The far end of a lead screw that moves a print head is turned to a journal 5 mm in diameter and 6 mm long, and runs in a 625 bearing (5 × 16 × 5 mm) whose outer face is flush with the screw's end. This part carries the bearing from an upright plate 36 mm to one side of the screw's axis, where two 5.5 mm holes lie 16 mm apart, square to the axis and 5 mm back from the screw's end. A 10 mm rubber bumper on the head, centred 22 mm from the axis toward the plate, strikes the part's inner side with up to 200 N. Four M3 screw heads in the lead screw's nut, on a 16 mm circle round the axis, follow 1.5 mm behind the bumper's tip, and screw heads on the print head's roof pass 24.8 mm below the axis; 200 a year.

The part is both bearing seat and end stop. A 10 mm thick block of 6061 does both. It is 30 mm wide, so 9.8 mm stay free above the screw heads on the roof, and it reaches 36 mm from the axis to the plate.

Two M5 threads, 10 mm deep, enter its foot in the middle of the thickness, so the screws come through the plate from behind.

The bumper strikes 14 mm from the foot: 200 N × 14 mm = 2.8 N m over 30 × 10²/6 = 500 mm³ gives under 6 MPa. At that load the rubber gives more than 1.5 mm, so the nut's screw heads land round the bore too. If they took it all, 200 N × 36 mm = 7.2 N m would give 14.4 MPa, still little for 6061-T6, which yields at 240 MPa. The flat land between bore and foot takes the whole bumper.

The seat is 15.985 mm, a light press for the small bearing, and 5 mm deep from the outer face. A 14 mm hole goes on through and leaves a 1 mm shoulder for the outer ring only. The block is milled from plate with the seat bored in the same set-up, which keeps the seat square to the faces. The free corners are rounded to 5 mm.

The part in build123d (millimetres):

```python
"""Screw support."""

from build123d import *

RIGHT = (1, 0, 0)
BACK = (0, 1, 0)
PITCH = {3: 0.5, 4: 0.7, 5: 0.8, 6: 1, 8: 1.25, 12: 1.75}
TAP_DRILL = {3: 2.5, 4: 3.3, 5: 4.2, 6: 5, 8: 6.8, 12: 10.2}
LEAD_IN = 0.5
LIGHT_FIT = 0.015
REACH_X = -36
MOUNT_BLOCK_T = 10
SUPPORT_H = 30
MOUNT_BLOCK_SCREWS = 16
REACH_BEARING = (5, 16, 5)
REACH_SHOULDER = 14


def facing(way, *points, x=None):
    """Places at the points, with their z along way."""
    return [Plane(Vector(p), x_dir=x or (BACK if way[0] else RIGHT), z_dir=way).location for p in points]


def between(x0, x1, y0, y1):
    """The corners of a rectangle, for a sketch."""
    return (x0, y0), (x1, y0), (x1, y1), (x0, y1)


def tapped(d, depth):
    """Blind threads at the current places, with the tap drill three pitches deeper."""
    Hole(d / 2, depth)
    Hole(TAP_DRILL[d] / 2, depth + 3 * PITCH[d])


def screw_block(height):
    """A block that stands on the upright plate, at x = 36. The screw's axis is z; the inner side lies on z = 0, 10 mm before the screw's end."""
    with BuildPart() as block:
        with BuildSketch() as outline:
            Polygon(*between(-height / 2, -REACH_X, -height / 2, height / 2), align=None)
            fillet(outline.vertices().group_by(Axis.X)[0], 5)
        extrude(amount=MOUNT_BLOCK_T)
        with Locations(*facing(RIGHT, *((-REACH_X, s * MOUNT_BLOCK_SCREWS / 2, MOUNT_BLOCK_T / 2) for s in (-1, 1)))):
            tapped(5, 10)
    return block.part


_, outside, width = REACH_BEARING
with BuildPart() as support:
    add(screw_block(SUPPORT_H))
    with Locations((0, 0, MOUNT_BLOCK_T)):
        CounterBoreHole(REACH_SHOULDER / 2, (outside - LIGHT_FIT) / 2, width)
    chamfer(support.faces().sort_by(Axis.Z)[-1].inner_wires().edges(), LEAD_IN)

result = support.part
```
